A bench robot's arm reaches forward from two uprights at the rear of its base. The base plate is 8 mm aluminium with large windows and bends too easily. We need a stiffener along each side, one design for both: 200 a year.

Take y rearward from the housing's front wall and z up from the plate's top. The plate is 592 wide and runs from y -356 to 136. Five M4 countersunk screws come up through it at y -280, -185, -90, 5 and 100, on one line, and stand 8 mm proud. An upright, or a spacer that reaches to it, lies flat against one side, with M5 screws passing across at y 95 and 121, z 30.

The worst moment at the upright is 27 N m, from 60 N at the needle 0.44 m away, nearly all on one side. Stiffness matters more than strength. Room: 20 mm wide and 65 mm high, between a cover and a tray. Solvent may drip in.

Height buys stiffness, so this is a plate on edge: 8 mm thick and 60 mm high. Its second moment of area is 8 x 60³ / 12 = 144,000 mm⁴. The whole base plate, 592 mm wide and without its windows, would reach only 25,000. At 27 N m the full section sees 27,000 / 4,800 = 5.6 MPa, so strength is no issue.

The moment fades toward the front. I keep the full height back from y 0 and taper the top edge to 16 mm at the toe, at y -320.

Laser-cut 6061-T6 plate needs no milling. The holes are drilled in a jig: five M4 threads, 10 mm deep, in the lower edge, where 8 mm of thickness leaves 2 mm beside each thread, and two plain 5.5 mm holes across for the upright. With nothing handed about it, the same piece serves left and right. It is anodised against drips.

The model, in build123d:

```python
"""Base rib.

Sizes of the machine keep the brief's y, but count z from the bench, 14 mm below the plate's top.
The finished piece has its origin at the lower corner of its toe, at the brief's y -320 and z 0.
"""

import math
from typing import NamedTuple
from build123d import *

LEFT = (-1, 0, 0)
UP = (0, 0, 1)
CUT = Mode.SUBTRACT
STANDING = (Align.CENTER, Align.CENTER, Align.MIN)
HANGING = (Align.CENTER, Align.CENTER, Align.MAX)


def about(centre, size):
    return centre - size / 2, centre + size / 2


def middle(span):
    return (span[0] + span[1]) / 2


def extent(span):
    return span[1] - span[0]


def row(centre, pitch, count):
    return [centre + (k - (count - 1) / 2) * pitch for k in range(count)]


def facing(way, points):
    """Places whose z axis looks along way."""
    return [Plane(point, z_dir=way).location for point in points]


def pointing(way, points):
    """Seats of screws whose shanks point along way."""
    return facing(-Vector(way), points)


class Room(NamedTuple):
    """What a piece takes up in the machine; its lowest corner is the piece's origin."""
    x: tuple
    y: tuple
    z: tuple

    @property
    def at(self):
        return Location((self.x[0], self.y[0], self.z[0]))


class Screws(NamedTuple):
    """Like screws that do one job; grip is what lies between the seat and the thread."""
    name: str
    standard: str
    m: float
    length: float
    grip: float
    seats: list
    frames: list = [Location()]

    @property
    def places(self):
        return [outer * seat for outer in self.frames for seat in self.seats]

    @property
    def nuts(self):
        return [place * Location((0, 0, -self.grip), (180, 0, 0)) for place in self.places]


CAP = "ISO4762"
SUNK = "ISO10642"
PORT = 6.35  # 1/4-28 flat-bottom liquid port
PITCH = {3: 0.5, 4: 0.7, 5: 0.8, 6: 1, 8: 1.25, PORT: 0.907}
TAP_DRILL = {3: 2.5, 4: 3.3, 5: 4.2, 8: 6.8, PORT: 5.5}
CLEARANCE = {3: 3.4, 4: 4.5, 5: 5.5}
COUNTERBORE = {3: 6.5, 4: 8, 5: 10}
SUNK_HEAD = 2.24  # head diameter in thread diameters
BASE = Room((-296, 296), (-356, 136), (6, 14))
UPRIGHT_X = (-200, 275)
UPRIGHT = Room(about(UPRIGHT_X[0], 10), (77, 134), (BASE.z[1], 367))
RIB_X = (-283, 284)  # the ribs carry the arm's moment forward from the uprights
RIB, RIB_TOE = Room(about(RIB_X[1], 8), (-320, 128), (BASE.z[1], 74)), 16  # it tapers from the housing's wall to its toe
RIB_SPACER = Room((RIB_X[0] + extent(RIB.x) / 2, UPRIGHT.x[0]), (RIB.y[1] - 40, RIB.y[1]), about(44, 20))  # between the left rib and its upright
RIB_SIDE_Y = row(middle(RIB_SPACER.y), 26, 2)
RIB_SCREWS = Screws("Rib screw", SUNK, 4, 16, extent(BASE.z), pointing(UP, [(x, y, BASE.z[0]) for x in RIB_X for y in row(-90, 95, 5)]))
RIB_SIDE_SCREWS = Screws("Rib side screw", CAP, 5, 16, extent(RIB.x), pointing(LEFT, [(RIB.x[1], y, middle(RIB_SPACER.z)) for y in RIB_SIDE_Y]))


def datum(place):
    """Lets sizes of the machine be used in a piece whose origin lies at place."""
    return Locations(place.inverse())


def section(room, plane):
    """A plane of the machine, for a sketch of the piece that fills room."""
    return Plane(plane.origin - room.at.position, plane.x_dir, plane.z_dir)


def holes(places, d, depth):
    with Locations(*places):
        Cylinder(d / 2, depth, align=HANGING, mode=CUT)


def tapped(places, m, depth):
    """Tapped holes, drilled two pitches deeper than their thread."""
    holes(places, m, depth)
    holes(places, TAP_DRILL[m], depth + 2 * PITCH[m])


def clearance(screws, counterbore=0):
    """The holes that screws pass."""
    holes(screws.places, CLEARANCE[screws.m], screws.grip)
    with Locations(*screws.places):
        if screws.standard == SUNK:
            rim, neck = SUNK_HEAD * screws.m / 2, CLEARANCE[screws.m] / 2
            Cone(neck, rim, rim - neck, align=HANGING, mode=CUT)
        if counterbore:
            Cylinder(COUNTERBORE[screws.m] / 2, counterbore, align=STANDING, mode=CUT)


def thread(screws, through=0):
    """The tapped holes that screws go into: blind, or through a wall so thick."""
    mouths = [place * Pos(0, 0, -screws.grip) for place in screws.places]
    if through:
        holes(mouths, screws.m, through)
    else:
        tapped(mouths, screws.m, math.ceil(screws.length - screws.grip + 1.5 * PITCH[screws.m]))


with BuildPart() as rib:
    with BuildSketch(section(RIB, Plane.YZ.offset(RIB.x[0]))) as outline:
        Polygon((RIB.y[0], RIB.z[0]), (RIB.y[1], RIB.z[0]), (RIB.y[1], RIB.z[1]), (0, RIB.z[1]), (RIB.y[0], RIB.z[0] + RIB_TOE), align=None)
        fillet(outline.vertices(), 3)
    extrude(amount=extent(RIB.x))
    with datum(RIB.at):
        thread(RIB_SCREWS)
        clearance(RIB_SIDE_SCREWS)

result = rib.part
```
